Please design the shaft of a quadcopter's flight motor. It guides the rotor in its bearings and keeps the rotor from flying off. Torque goes from the rotor's cap straight to the propeller and not through this part.

From the outer face of the first bearing, toward the propeller:

- Bearings with a bore of 3.175 lie at 0 to 3.6 and 14.4 to 18.
- The cap's seat is reamed to 3.15 from 21.3 to 31, then 3 across to a floor at 31.5. A grub screw presses on the shaft at 29.5.
- A DIN 6799 clip, size 2.3 and 0.6 thick, bears on the first bearing from outside.
- Behind the first bearing 3.5 is free.

Thrust is 7.6 N toward the propeller, at up to 10,545 rpm. Quantity: 40,000 a year.

With no torque to carry, fit and hardness decide. The shaft is 3.175 across for the bearings, and the same diameter presses into the cap's 3.15 seat with 0.025 of interference. Pressed home on the seat's floor at 31.5, it needs no measuring in assembly.

At the other end a groove of 2.3, 0.7 wide, takes the clip. Thrust stress there is 7.6 / 4.15 mm² = 1.8 MPa, and the groove lies at the bearing's outer face, where hardly any bending reaches it. The shaft runs 1.4 past the groove to back the clip, so it is 33.5 long and stays within the free space.

Stainless 420 is turned, hardened and ground, so that neither the bearings nor the grub screw mark it. A slim taper, 1 long, leads it into the cap.

The part in build123d (millimetres):

```python
"""Rotor shaft."""

from build123d import *

SHAFT_D = 3.175
SHAFT_Z = (-2, 31.5)
SHAFT_NOSE = 1
CLIP_T = 0.6
CLIP_GROOVE = 2.3
CLIP_GROOVE_Z = (-CLIP_T, 0.1)
LEAD_IN = 0.3


def turned(*corners):
    """A round body from the corners of its half section: radius, height."""
    with BuildPart() as body:
        with BuildSketch(Plane.XZ):
            Polygon(*corners, align=None)
        revolve(axis=Axis.Z)
    return body.part


def sleeve(bore, d, z0, z1):
    return turned((bore / 2, z0), (d / 2, z0), (d / 2, z1), (bore / 2, z1))


(z0, z1), r, c = SHAFT_Z, SHAFT_D / 2, LEAD_IN
with BuildPart() as shaft:
    add(turned((0, z0), (r - c, z0), (r, z0 + c), (r, z1 - SHAFT_NOSE), (r - c, z1), (0, z1)))
    add(sleeve(CLIP_GROOVE, 2 * SHAFT_D, *CLIP_GROOVE_Z), mode=Mode.SUBTRACT)

result = shaft.part
```
